A signal tower shows the state of a crane-hung lifter, and needs a seat on the front of an upright steel plate. Measure from the tower's axis and from the face it stands on.

- Tower: 54 in diameter, rings up to 60, 190 tall, 0.3 kg. Three M4 studs, 10 long, point down on a radius of 17, one of them to the front. A lead of 5.7 leaves downward in the middle.
- Plate: its front face lies 40 behind the axis. It has two M5 threads on the axis's line, 22 and 42 above the seat.
- The tower base fills the first 58 above the seat, so the M5 heads (2.75 high) must fit behind it.
- A load or a person may knock the top with 100 N.
- Indoors; 100 a year.

The threads lie above the seat, so the shape is an L: a shelf under the tower and a back that rises behind it. One piece is cut by laser and bent once.

A knock at the top gives 100 N × 190 mm = 19 N·m at the bend. A strip 44 wide and 5 thick has 183 mm³ there, so it sees 104 MPa, and about 130 across the two rear stud holes, which S355 takes without lasting bend. A thicker shelf would eat into the studs: shelf and nut already use 8.2 of their 10 mm.

The back's front face stands 35 behind the axis. That leaves 8 behind the tower's base for the screw heads.

The shelf is 65 deep, with corners rounded by 12 where people pass. It has three stud holes of 4.5 and a 14 mm hole for the lead. The bend's inside radius is 7.5.

The model, in build123d:

```python
"""Tower bracket. About the tower's axis; z = 0 is the top of the shelf."""

from math import cos, radians, sin
from build123d import *

CLEARANCE = {3: 3.4, 4: 4.5, 5: 5.5, 6: 6.6, 8: 9, 10: 11, 18: 19, 20: 21}
BAIL_T = 20
TOWER_Y = -50
TOWER_Z = 712
TOWER_STUD_R = 17
TOWER_BRACKET_W, TOWER_BRACKET_H, TOWER_BRACKET_T, TOWER_BRACKET_R, TOWER_SHELF, TOWER_SHELF_R, TOWER_LEAD_HOLE = 44, 58, 5, 7.5, 25, 12, 14
TOWER_SCREW_ZS = (734, 754)


def ring(outside, bore=0, plane=Plane.XY):
    with BuildSketch(plane) as section:
        Circle(outside / 2)
        if bore:
            Circle(bore / 2, mode=Mode.SUBTRACT)
    return section.sketch


def holes(d, places, plane=Plane.XY):
    with BuildSketch(plane) as pattern:
        with Locations(*places):
            Circle(d / 2)
    return pattern.sketch


def angle(w, h, t, r, plane):
    """Sheet bent to an L: outside sizes along the plane's axes, inside radius r."""
    with BuildSketch(plane) as section:
        Polygon((0, 0), (w, 0), (w, t), (t, t), (t, h), (0, h), align=None)
        fillet(section.vertices().sort_by_distance((t, t, 0))[0], r)
        fillet(section.vertices().sort_by_distance((0, 0, 0))[0], r + t)
    return section.sketch


def thirds(r, about=(0, 0)):
    return [(about[0] + r * sin(radians(a)), about[1] + r * cos(radians(a))) for a in (0, 120, 240)]


back, t = -BAIL_T / 2 - TOWER_Y, TOWER_BRACKET_T
with BuildPart() as bracket:
    extrude(angle(back + TOWER_SHELF, TOWER_BRACKET_H, t, TOWER_BRACKET_R, Plane((0, back, -t), x_dir=(0, -1, 0), z_dir=(-1, 0, 0))), TOWER_BRACKET_W / 2, both=True)
    fillet(bracket.edges().filter_by(Axis.Z).group_by(Axis.Y)[0], TOWER_SHELF_R)
    extrude(holes(CLEARANCE[4], thirds(-TOWER_STUD_R)), -t, mode=Mode.SUBTRACT)
    extrude(ring(TOWER_LEAD_HOLE), -t, mode=Mode.SUBTRACT)
    extrude(holes(CLEARANCE[5], [(0, z - TOWER_Z) for z in TOWER_SCREW_ZS], Plane.XZ), -back, mode=Mode.SUBTRACT)

result = bracket.part
```
